Closes the top of a plasma torch and carries its fixed gas tube. In mm: z from the torch body's top face, y to the rear.
- Body: bore 76, M3 threads at radius 42, on the diagonals.
- Gas tube: end 16.04 across, shoulder at z −3, top at z 12.4. A rotating seal 105 below the shoulder follows 0.2 of run-out.
- Insulator, 50 across, stands at z 14: M3 screws at radius 21.5, on the diagonals. Air comes out of it at y −14 and must reach the tube. O-ring 32 x 2.
- Cap: bore 91, foot at z 12, M4 screws at x ±34.
- Mounting plate at y 48: M5 threads at x ±21, z 6, bolted from the front.
- Wires: 9 mm way at y 30. Earth: M4 at x 10, y 37. Sensor below: M3 at y −26.
- 300 a year.

The tube hangs 105 mm below its seat and may run out by only 0.2 mm there. So the flange is turned from 6061-T6, and the 16 mm press bore and the 75.95 mm spigot for the body are cut in one chucking. The tube's shoulder stops against the spigot's end face.

A recess 36 across and 1.6 deep in the top does two jobs. It leads the air from y −14 to the tube's mouth, and it squeezes the 2 mm O-ring by 20%. A raised 90.9 mm register centres the cap.

The plate is 12 mm thick, which leaves 3.25 mm above and below the 5.5 mm bores of the long mounting bolts. Flats are milled at y ±48. The rear one seats on the mounting plate, and the bolt heads sink 3.5 mm into the front one. The remaining holes are drilled clear of these bores.

CAD program (build123d, mm):

```python
"""Upper flange. Here z counts from the torch's mouth: the body's top face, the brief's zero, is at z 233."""

import math
from itertools import product as combinations
from build123d import *

Y = Vector(0, 1, 0)
Z = Vector(0, 0, 1)
CUT = Mode.SUBTRACT
STANDING = (Align.CENTER, Align.CENTER, Align.MIN)


def pair(half, middle=0):
    return middle - half, middle + half


def grid(*axes):
    return list(combinations(*(a if isinstance(a, tuple) else (a,) for a in axes)))


def ring(radius, count, z, start=0):
    turns = [math.radians(start + 360 * k / count) for k in range(count)]
    return [(radius * math.cos(a), radius * math.sin(a), z) for a in turns]


PITCH = {3: 0.5, 4: 0.7, 5: 0.8, 6: 1, 8: 1.25}
CLEARANCE = {3: 3.4, 4: 4.5, 5: 5.5, 6: 6.6, 8: 9}
HEAD_ROOM = {3: 6.5, 4: 7.5, 5: 9, 6: 11, 8: 14.5}
FLAT_OUT = 48
FLAT_HALF = 28
TORCH_BOLT_X = pair(21)
TORCH_BOLT_SINK = 3.5
UPPER_FLANGE = (233, 245)
FLANGE_TOP = 247
TORCH_TOP = 305
FLANGE_BLANK = 112
BODY_SCREW_R = 42
WIRE_WAY = (0, 30)
HALL_SCREW_Y = -26
TORCH_EARTH = (10, 37, FLANGE_TOP)
GAS_SCREW_R = 21.5
CAP_SCREW_R = 34
UPPER_OUTSIDE = [(75, 230), (75.95, 230.5), (75.95, 233), (FLANGE_BLANK, 233), (FLANGE_BLANK, 245), (90.9, 245), (90.9, 246.6), (90.1, FLANGE_TOP)]
UPPER_INSIDE = [(16.6, 230), (16, 230.3), (16, 245.4), (36, 245.4), (36, FLANGE_TOP)]  # the recess leads the air from the insulator to the tube


def facing(points, out):
    return [Location(Plane(p, z_dir=out)) for p in points]


def rod(points, way, d, length, mode=Mode.ADD):
    with Locations(*facing(points, way)):
        Cylinder(d / 2, length, align=STANDING, mode=mode)


def drilled(points, out, d, depth):
    rod(points, -out, d, depth, CUT)


def tapped(points, out, m, depth):
    """A blind thread, drilled three pitches deeper. A thread right through is drilled() at its major diameter."""
    drilled(points, out, m, depth)
    drilled(points, out, m - PITCH[m], depth + 3 * PITCH[m])


def counterbored(points, out, m, depth, sink):
    drilled(points, out, CLEARANCE[m], depth)
    drilled(points, out, HEAD_ROOM[m], sink)


def outline(corners, radius=0):
    """A sketch through corners (u, v) or (u, v, radius)."""
    with BuildSketch() as sketch:
        with BuildLine():
            Polyline(*(c[:2] for c in corners), close=True)
        make_face()
        radii = [c[2] if len(c) > 2 else radius for c in corners]
        for r in sorted(set(radii) - {0}):
            spots = [Vector(*c[:2]) for c, own in zip(corners, radii) if own == r]
            fillet([v for v in sketch.vertices() if any((Vector(v) - s).length < 1e-4 for s in spots)], r)
    return sketch.sketch


def along_z(sketch, span, mode=Mode.ADD):
    extrude(Plane.XY.offset(span[0]) * sketch, span[1] - span[0], dir=Z, mode=mode)


def turned(outside, inside=()):
    """A revolve from corners (diameter, z) or (diameter, z, radius), both lists rising."""
    inside = list(inside) or [(0, outside[-1][1])]
    if inside[0][0] == 0:
        inside.insert(0, (0, outside[0][1]))
    revolve(Plane.XZ * outline([(d / 2, *rest) for d, *rest in [*outside, *reversed(inside)]]), Axis.Z)


def mounting_flats(span):
    """Trims a flange to a band with a flat in front and behind, and bores it for the two mounting bolts."""
    with BuildSketch() as waste:
        Circle(FLAT_OUT + 0.3)
        RectangleRounded(2 * FLAT_HALF, 2 * FLAT_OUT, 1)
        Rectangle(FLANGE_BLANK, 2 * FLAT_OUT, mode=Mode.INTERSECT)
        fillet([v for v in waste.vertices() if abs(abs(v.X) - FLAT_HALF) < 1e-3 and abs(v.Y) < FLAT_OUT - 2], 7)
    along_z(waste.sketch, (0, TORCH_TOP), Mode.INTERSECT)
    counterbored(grid(TORCH_BOLT_X, -FLAT_OUT, sum(span) / 2), -Y, 5, 2 * FLAT_OUT, TORCH_BOLT_SINK)


under = UPPER_OUTSIDE[0][1]
with BuildPart() as flange:
    turned(UPPER_OUTSIDE, UPPER_INSIDE)
    mounting_flats(UPPER_FLANGE)
    drilled(ring(BODY_SCREW_R, 4, FLANGE_TOP, 45), Z, CLEARANCE[3], FLANGE_TOP - UPPER_FLANGE[0])
    drilled([(*WIRE_WAY, FLANGE_TOP)], Z, 9, FLANGE_TOP - under)
    tapped(ring(GAS_SCREW_R, 4, FLANGE_TOP, 45), Z, 3, 10)
    tapped([*ring(CAP_SCREW_R, 2, FLANGE_TOP), TORCH_EARTH], Z, 4, 8)
    tapped([(0, HALL_SCREW_Y, under)], -Z, 3, 6)

result = flange.part
```
